The control electronics of a sweeping robot sit above its dust bin. They need a carrier that is fitted out on the bench, dropped in from above, and keeps the bin's dust out. Sizes in mm: x from the centreline, y rearward from the frame's datum.

- It rests on two level supports, y 124 to 144 and 335 to 388. Threads for M4 lie at x ±128 and 14, y 135, and at x ±177 and 0, y 347. Pillars stand on these points and prop the covers.
- On its way down it passes frame tabs at x ±190. The side plates that carry them stand at x ±215; beside the tabs their top edges lie 6 above the supports.
- Two circuit boards, 160 × 100, at (−90, 200) and (−90, 310): M3 holes 150 × 90 apart, undersides 8 above the supports.
- Four units with M4 feet, spaced along x: 152 at (90, 312), 108 at (110, 228), 58 at (130, 168), 62 at (45, 168).
- Boards and units together: about 1.2 kg.
- Yearly need: 3,000.

The floor must be closed, so there are no cut-outs: each hole is filled by a pillar, nut or standoff. But the tray has to pass the frame tabs, which leaves a gap of 27 to each side plate between the supports, and dust would rise through it to the boards. So a self-adhesive strip of soft foam, 30 wide and 22 high, closes each gap. It is stuck to the side plate from y 120 to 335 before the tray comes down, and the tray's rounded bend squeezes it by 3. Its rear end butts against the rear support, flush with the top of the tray's side edge. Its front end sits 3 lower, because the wall under the front support is 8 lower beside that support, and a level strip would leave 2 open above it. I cut the tray from 2 mm S235, bend it and plate it with zinc.

The floor runs from y 124 to 386 and so rests on both supports. Between them it spans 191, which is little for 1.2 kg. The two side edges are bent up by 14, which stiffens the span and keeps loose screws and leads on the tray. Over the bends it is 376 wide, 2 clear of each frame tab.

The pillars' threads pass through six holes of 4.5 into the supports. Pillars and frame clamp the sheet, so a hand that leans on the covers loads the supports and not the floor. The boards stand on eight pressed-in standoffs, 8 high. The units' M4 screws need more thread than 2 mm gives, so they get clinch nuts.

CAD program (OpenSCAD, mm):

```openscad
// Electronics tray.

$fn = 96;

SHEET_T = 2;
FRAME_END_Y = 388;
BULKHEAD_Y = 120;
TRAY_Z = 386;
NUT_HOLE = 5.4;  // M4
M4_CLEAR = 4.5;
TRAY_HOLES = [[128, 135], [177, 347], [14, 135], [0, 347], [-128, 135], [-177, 347]];  // pillars hold the tray down, and carry top cover and hatch
CONTROL_AT = [-90, 200];
CONTROL_BOARD = [160, 100];
POWER_BOARD_AT = [-90, 310];
POWER_BOARD = [160, 100];
WHEEL_DRIVE_AT = [90, 312];
WHEEL_DRIVE = [140, 96, 31];
ROLLER_DRIVE_AT = [110, 228];
ROLLER_DRIVE = [96, 56, 28];
CONTACTOR_AT = [130, 168];
CONTACTOR = [46, 36, 40];
FUSE_AT = [45, 168];
FUSE = [50, 34, 30];
SIDES = [1, -1];  // left, right

function corners(length, width) = [for (a = SIDES, b = SIDES) [a * length / 2, b * width / 2]];
function pair(at, pitch) = [for (s = SIDES) at + [s * pitch / 2, 0]];
function about(at, points) = [for (p = points) at + p];
function board_holes(size) = corners(size[0] - 10, size[1] - 10);

TRAY_TOP = TRAY_Z + SHEET_T;
STANDOFFS = concat(
    about(CONTROL_AT, board_holes(CONTROL_BOARD)),
    about(POWER_BOARD_AT, board_holes(POWER_BOARD))
);
UNITS = [
    [WHEEL_DRIVE_AT, WHEEL_DRIVE],
    [ROLLER_DRIVE_AT, ROLLER_DRIVE],
    [CONTACTOR_AT, CONTACTOR],
    [FUSE_AT, FUSE]
];
UNIT_HOLES = [for (unit = UNITS) each pair(unit[0], unit[1][0] + 12)];

edge = 184;  // passes the frame's tabs; foam strips on the side plates close the gaps of 27 beside it
front = BULKHEAD_Y + 4;
back = FRAME_END_Y - 2;
flange_length = 12;  // the flat after the bend
bend_step = 90 / 24;

// Holes to this depth on both sides of z.
module drill(z, centres, diameter, depth) {
    for (p = centres)
        translate([p[0], p[1], z - depth])
            cylinder(d = diameter, h = 2 * depth);
}

// A bend of inside radius t and the flat after it, from the outer face round to the inner face.
function flange(at, length, t) = concat(
    [for (a = [0 : bend_step : 90]) at + [2 * t * sin(a), t - 2 * t * cos(a)]],
    [at + [2 * t, t + length], at + [t, t + length]],
    [for (a = [90 : -bend_step : 0]) at + [t * sin(a), t - t * cos(a)]]
);

// The bent sheet, seen from the front.
module section() {
    side = flange([edge, TRAY_TOP], flange_length, SHEET_T);
    polygon(concat(
        side,
        [for (i = [len(side) - 1 : -1 : 0]) [-side[i][0], side[i][1]]]
    ));
}

module tray() {
    difference() {
        translate([0, back, 0])
            rotate([90, 0, 0])
                linear_extrude(back - front)
                    section();
        drill(TRAY_Z, TRAY_HOLES, M4_CLEAR, 3);
        drill(TRAY_Z, STANDOFFS, 4.2, 3);
        drill(TRAY_Z, UNIT_HOLES, NUT_HOLE, 3);
    }
}

tray();
```
